This is the upright of the folding end gates on a tracked carrier. Each gate has three, one in the middle and one near each end, and I want one piece for all: 1,200 a year.

Heights are from the hinge axis. A 22 mm top tube runs across at 185 and a 6 mm guard rod at 122. A sprung locking bolt, bent from 8 mm rod into a U, passes through sideways at 70 and 110; its 12 mm spring, which with washer and pin takes up 56 mm when fitted, must sit inside the post. Between the bolt's legs, at 90, each end post also takes an M6 screw with its nut inside. At 0 a hinge boss with a 12 mm spigot enters from the side, and a 22 mm tube to the next post butts on the other side. A fixed pin stops the outer face, 15 mm outward of the hinge axis, at height 28.

The gate's ear is 37 mm from the post's mid-plane. A shifting load pushes each end post outward with 200 N at the top tube. Outdoor use.

The post has to hold a spring, let cross members through and stay open for fitting pins. A channel does all three: 60 wide, 30 deep, folded from 2 mm S235, with its open side toward the deck. The inside is 56 mm wide, so the spring bears directly on one flange and the bolt's pin on the other.

All cross holes are laser cut in both flanges, which makes the post symmetrical and lets it serve in any of the three places. The top ends at 178, where the 22 mm tube rests in two shallow saddles for welding. Rod and boss holes have 0.2 mm of play; the bolt's have 0.6, so that it slides after coating.

The stop pin makes the worst section: 200 N × 157 mm = 31 N m, about 34 MPa. The foot is mitred at 45 degrees, and the web folds in over it. There is also a 6.6 mm screw hole at 90.

CAD program (CadQuery, mm):

```python
"""Gate post. A channel, open to the deck; its web folds in over the mitred foot."""

import math
import cadquery as cq

WELD_GAP = 0.1
SKIN = 2  # thickness of the post's sheet
GATE_H = 185
GATE_TUBE = 22
POST_W = 60
POST_D = 30
GUARD_ROD_D, GUARD_ROD_Z = 6, 122
BOLT_D = 8
BOLT_Z = 70
BOLT_LOOP = 40
POST_SCREW_Z = BOLT_Z + BOLT_LOOP / 2
BOSS_SPIGOT = 12

x, y, knee = POST_D / 2, POST_W / 2, -6
height = GATE_H - 7 - knee

# channel
inside = (
    cq.Workplane("XY", origin=(-SKIN / 2, 0, knee))
    .rect(POST_D - SKIN, POST_W - 2 * SKIN)
    .extrude(height)
    .edges("|Z and >X")
    .fillet(SKIN)
)
channel = (
    cq.Workplane("XY", origin=(0, 0, knee))
    .rect(POST_D, POST_W)
    .extrude(height)
    .edges("|Z and >X")
    .fillet(2 * SKIN)
    .cut(inside)
)

# folded end of the web
slant = SKIN / math.sqrt(2)
bend_z = knee - 6 + SKIN * math.tan(math.radians(22.5))
fold = (
    cq.Workplane("XZ")
    .polyline([
        (x - 20, knee - 26),
        (x, knee - 6),
        (x, knee),
        (x - SKIN, knee),
        (x - SKIN, bend_z),
        (x - 20 - slant, knee - 26 + slant),
    ])
    .close()
    .extrude(y - 3 * SKIN, both=True)
    .edges(cq.selectors.NearestToPointSelector((x, 0, knee - 6)))
    .fillet(2 * SKIN)
    .edges(cq.selectors.NearestToPointSelector((x - SKIN, 0, bend_z)))
    .fillet(SKIN)
)

# mitred foot
cheek = (
    cq.Workplane("XZ", origin=(0, SKIN - y, 0))
    .polyline([
        (-x, knee),
        (-x, knee - 26),
        (x - 20, knee - 26),
        (x - 5, knee - 11),
        (x - 5, knee),
    ])
    .close()
    .extrude(SKIN)
    .edges("|Y and <X and <Z")
    .fillet(2)
)

piece = channel.union(fold).union(cheek).union(cheek.mirror("XZ"))


def holes(spots, d):
    return cq.Workplane("XZ").pushPoints(spots).circle(d / 2).extrude(y, both=True)


result = (
    piece
    .cut(holes([(0, GATE_H)], GATE_TUBE + 2 * WELD_GAP))
    .cut(holes([(0, 0)], BOSS_SPIGOT + 2 * WELD_GAP))
    .cut(holes([(0, BOLT_Z), (0, BOLT_Z + BOLT_LOOP)], BOLT_D + 0.6))
    .cut(holes([(0, POST_SCREW_Z)], 6.6))
    .cut(holes([(0, GUARD_ROD_Z)], GUARD_ROD_D + 2 * WELD_GAP))
)
```
